This part carries a welding robot's wire feeder behind the elbow. Positions in mm from the centre of the block below it, at its top: x to the torch, y left, z up.
- Block: 64 × 50, four M6 at 36 × 28.
- Feeder: M4 at 174 × 50 round (−153, 14). Its gearbox hangs through, 104 × 73 round (−133, −2), as does a 26 knob at (−221, 14).
- Gas valve: M4 at (−41, −53) and (−5, −53).
- Hood: x −278 to 38 outside, y −72.5 to 82.5 inside; M4 in its sides at x −260 and 18, z 28. Its end walls stop at z 67 behind, 101 in front.
- Wire guide: M12 × 1.5 in the rear, y −30, z 28.
- Cables leave in front, y −57 to 15, z 17 to 67.
- 120 N at x −150 in a hard stop; 80 W of heat; air holes 5 at most.
- 400 a year.

One bent sheet can carry everything and close the hood from below. I use 4 mm steel because the feeder, valve, hood and wire guide all screw straight into it: M4 gets nearly six turns, and no nuts are needed inside.

The hard stop bends it at the block's edge by 120 × 0.118 = 14 N m. The flat sheet alone, 155 wide, would see 34 MPa there, and about 45 beside the gearbox's window, where 9 N m meet some 72 of width. The side walls stiffen it further.

The floor is 316 × 155, as long as the hood and fitting between its sides. Side walls of 36 lie behind the hood's screws. The end walls, 65 and 99 high, stop 2 short of the hood's. A 112 × 78 window and a 30 hole clear the gearbox and knob; a 76 × 54 window lets the cables out. Seventy-two holes of 4.5 let the heat go.

It is laser-cut, bent and tapped. Its edges are brushed for the hands that thread wire, then it is zinc-plated.

CAD program (CadQuery, mm):

```python
"""Feeder tray. The brief's datum, the centre of the block's top, lies at (-39, 30, 122) here; the axes point the same ways."""

from math import sqrt
import cadquery as cq

X, Y, Z = cq.Vector(1, 0, 0), cq.Vector(0, 1, 0), cq.Vector(0, 0, 1)


def grid_of(x, y, length, width):
    return [(x + i * length / 2, y + j * width / 2) for i, j in ((-1, -1), (1, -1), (1, 1), (-1, 1))]


ELBOW_OFFSET = 150
WINDOW_R = 4.5
CLEARANCE = {3: 3.4, 4: 4.5, 5: 5.5, 6: 6.6, 8: 9, 10: 11}
EDGE_BREAK = 0.3  # cut edges that a hand meets are broken so far
STAND_AT, STAND, STAND_HOLES = cq.Vector(-39, 30, 77), (64, 50, 45), (36, 28)
HOOD = (316, 158, 167)
HOOD_SHEET = 1.5
HOOD_AT = cq.Vector(-159, 35, 308)
TRAY, TRAY_SHEET, TRAY_WALLS = (HOOD[0], HOOD[1] - 2 * HOOD_SHEET), 4, (65, 99, 36, 36)
TRAY_AT = cq.Vector(HOOD_AT.x, HOOD_AT.y, STAND_AT.z + STAND[2])
TRAY_TOP, TRAY_ENDS = TRAY_AT.z + TRAY_SHEET, (HOOD_AT.x - HOOD[0] / 2, HOOD_AT.x + HOOD[0] / 2)
HOOD_SCREWS = [(x, TRAY_AT.z + 28) for x in (-299, -21)]
FEEDER_AT = (-192, 44)
FEEDER_HOLES = (174, 50)
WIRE_INLET = (TRAY_ENDS[0], 0, ELBOW_OFFSET)
VALVE_AT = (-62, -23)
VALVE_HOLES = 36
VENT_D, VENT_PITCH = 4.5, 14
VENTS = [(-295, 88, 19, 1), (-295, -24, 15, 1), (-288, -17, 14, 1), (-295, -10, 5, 2), (-81, 60, 5, 2), (-81, 4, 1, 4)]  # first hole and counts of each field
CUT_DEPTH = 5


def openings(sheet):
    """The edges of a sheet's holes, slots and windows."""
    return [edge for face in sheet.faces().vals() for wire in face.innerWires() for edge in wire.Edges()]


def pan(at, length, width, t, heights):
    """A sheet with its edges bent up at a radius of one thickness; heights toward -x, +x, -y and +y."""
    a, b = length / 2 - 2 * t, width / 2 - 2 * t
    sheet = cq.Workplane("XY", origin=at.toTuple()).box(2 * a, 2 * b, t, centered=(True, True, False))
    mid = sqrt(0.5)
    cut_faces = ("|Y or >Z", "|Y or >Z", "|X or >Z", "|X or >Z")
    for out, reach, half, height, cut in zip((-X, X, -Y, Y), (a, a, b, b), (b, b, a, a), heights, cut_faces):
        wall = (
            cq.Workplane(cq.Plane(at + out * reach + Z * (2 * t), out, out.cross(Z)))
            .moveTo(0, -2 * t)
            .threePointArc((2 * t * mid, -2 * t * mid), (2 * t, 0))
            .lineTo(2 * t, height - 2 * t)
            .lineTo(t, height - 2 * t)
            .lineTo(t, 0)
            .threePointArc((t * mid, -t * mid), (0, -t))
            .close()
            .extrude(half, both=True)
        )
        # the edges in which the cut faces of the sheet meet its two sides
        wall = wall.faces(cut).edges().filter(lambda edge: abs(edge.Length() - t) > 0.001).chamfer(EDGE_BREAK)
        sheet = sheet.union(wall)
    return sheet


tray = pan(TRAY_AT, *TRAY, TRAY_SHEET, TRAY_WALLS)

# vents, knob hole and stand screws
vents = [(x + i * VENT_PITCH, y + j * VENT_PITCH) for x, y, across, along in VENTS for i in range(across) for j in range(along)]
round_holes = (
    cq.Workplane("XY", origin=(0, 0, TRAY_TOP))
    .pushPoints(vents)
    .circle(VENT_D / 2)
    .pushPoints([(FEEDER_AT[0] - 68, FEEDER_AT[1])])
    .circle(30 / 2)
    .pushPoints(grid_of(STAND_AT.x, STAND_AT.y, *STAND_HOLES))
    .circle(CLEARANCE[6] / 2)
    .extrude(-CUT_DEPTH)
)
feeder_window = (
    cq.Workplane("XY", origin=(-172, 29, TRAY_TOP))
    .rect(112, 78)
    .extrude(-CUT_DEPTH)
    .edges("|Z")
    .fillet(WINDOW_R)
)
cable_window = (
    cq.Workplane("YZ", origin=(TRAY_ENDS[1], 9, 164))
    .rect(76, 54)
    .extrude(-CUT_DEPTH)
    .edges("|X")
    .fillet(WINDOW_R)
)
tray = tray.cut(round_holes).cut(feeder_window).cut(cable_window)
tray = tray.newObject(openings(tray)).chamfer(EDGE_BREAK)

# threads
wire_inlet = cq.Workplane("YZ", origin=WIRE_INLET).circle(12 / 2).extrude(CUT_DEPTH)
floor_threads = (
    cq.Workplane("XY", origin=(0, 0, TRAY_TOP))
    .pushPoints(grid_of(*FEEDER_AT, *FEEDER_HOLES))
    .circle(4 / 2)
    .pushPoints([(VALVE_AT[0] + side * VALVE_HOLES / 2, VALVE_AT[1]) for side in (-1, 1)])
    .circle(4 / 2)
    .extrude(-CUT_DEPTH)
)
hood_threads = (
    cq.Workplane("XZ", origin=(0, HOOD_AT.y, 0))
    .pushPoints(HOOD_SCREWS)
    .circle(4 / 2)
    .extrude(TRAY[1], both=True)
)
result = tray.cut(wire_inlet).cut(floor_threads).cut(hood_threads)
```
